The waist of a robot arm turns on a hollow reducer, and its motor stands beside the axis. This gear takes the motor's pinion to the reducer's input.

- Datum: the end face of the reducer's input shaft. The shaft's head is 92 mm across and has six M5 threads on a 78 mm circle.
- A fixed cable sleeve of 60 mm passes through the middle.
- The pinion has 24 teeth of module 2 at 20°, its axis 108 mm away. It covers the space from 3 mm below the datum to 14 mm above.
- Ratio 3.5 to 1; up to 60 N m at this gear, in both directions.
- Room: 180 mm across, from 10 mm below the datum to 16 mm above, filled with grease.
- The shop cannot grind hardened teeth.
- One per arm, 300 a year.

A ratio of 3.5 on 24 teeth asks for 84, and module 2 then gives the 108 mm centres. Over the tips the gear measures 172 mm, 4 mm clear of the room all round.

60 N m at 84 mm radius is 714 N on the teeth. Over 16 mm of face that is light, so the teeth can stay as hobbed. I cut them in 16MnCr5 and case-harden them against wear. Each is thinned by 0.08 mm for running play. Only the pilot is ground afterwards, because it centres the gear.

That pilot is a recess 92 mm across and 3 mm deep that drops over the shaft's head. Behind it a 5 mm web takes the six screws. The web's 64 mm bore clears the fixed sleeve by 2 mm. Above the web the middle is turned out to 144 mm, which saves weight and sinks the screw heads, and leaves a rim of 9.5 mm under the tooth roots.

The model, in CadQuery:

```python
"""Waist gear. z points up from the reducer's output face; the datum, the end face of the input shaft, is at z = 84."""

import math
import cadquery as cq

CLEARANCE = {3: 3.4, 4: 4.5, 5: 5.5, 6: 6.6, 8: 9, 10: 11, 12: 13.5, 16: 18}
LEAD_IN = 0.5
PRESSURE_ANGLE, BACKLASH = 20, 0.08
PILOT = 3
SLEEVE, HEAD, MODULE, WHEEL, GEAR_Z, GEAR_WIDTH = 60, 92, 2, 84, 81, 16
GEAR_WEB = 5


def polar(radius, angle):
    return radius * math.cos(math.radians(angle)), radius * math.sin(math.radians(angle))


def gear_outline(module, teeth, backlash):
    """An involute gear's outline, with a tooth on +x."""
    pitch, angle = module * teeth / 2, math.radians(PRESSURE_ANGLE)
    base = pitch * math.cos(angle)

    def involute(a):
        return math.tan(a) - a

    def half(r):
        at_pitch = (math.pi * module / 2 - backlash) / (2 * pitch)
        return math.degrees(at_pitch + involute(angle) - involute(math.acos(min(1, base / r))))

    radii, step = (pitch - 1.25 * module, pitch, pitch + 1.05 * module), 360 / teeth
    outline = cq.Workplane("XY", origin=(0, 0, GEAR_Z - 1))
    for k in range(teeth):
        rising = [polar(r, k * step - half(r)) for r in radii]
        falling = [polar(r, k * step + half(r)) for r in radii[::-1]]
        outline = outline.lineTo(*rising[0]) if k else outline.moveTo(*rising[0])
        outline = outline.threePointArc(*rising[1:]).lineTo(*falling[0]).threePointArc(*falling[1:])
    return outline.close()


z0, z1 = GEAR_Z, GEAR_Z + GEAR_WIDTH
web0, web1 = z0 + PILOT, z0 + PILOT + GEAR_WEB
tip = MODULE * (WHEEL + 2) / 2
head, bore, rim = HEAD / 2, (SLEEVE + 4) / 2, MODULE * (WHEEL - 12) / 2

# (radius, z) around the half section, with a lead-in on each corner that stands out
half_section = [
    (tip - LEAD_IN, z0),
    (tip, z0 + LEAD_IN),
    (tip, z1 - LEAD_IN),
    (tip - LEAD_IN, z1),
    (rim + LEAD_IN, z1),
    (rim, z1 - LEAD_IN),
    (rim, web1),
    (bore + LEAD_IN, web1),
    (bore, web1 - LEAD_IN),
    (bore, web0 + LEAD_IN),
    (bore + LEAD_IN, web0),
    (head, web0),
    (head, z0 + LEAD_IN),
    (head + LEAD_IN, z0),
]

blank = cq.Workplane("XZ").polyline(half_section).close().revolve(360, (0, 0, 0), (0, 1, 0))

# Waist gear screws
holes = (
    cq.Workplane("XY", origin=(0, 0, web1 + 0.2))
    .polarArray(78 / 2, 0, 360, 6)
    .circle(CLEARANCE[5] / 2)
    .extrude(-(GEAR_WEB + 0.7))
)

teeth = gear_outline(MODULE, WHEEL, BACKLASH).extrude(GEAR_WIDTH + 2)

result = blank.cut(holes).intersect(teeth)
```
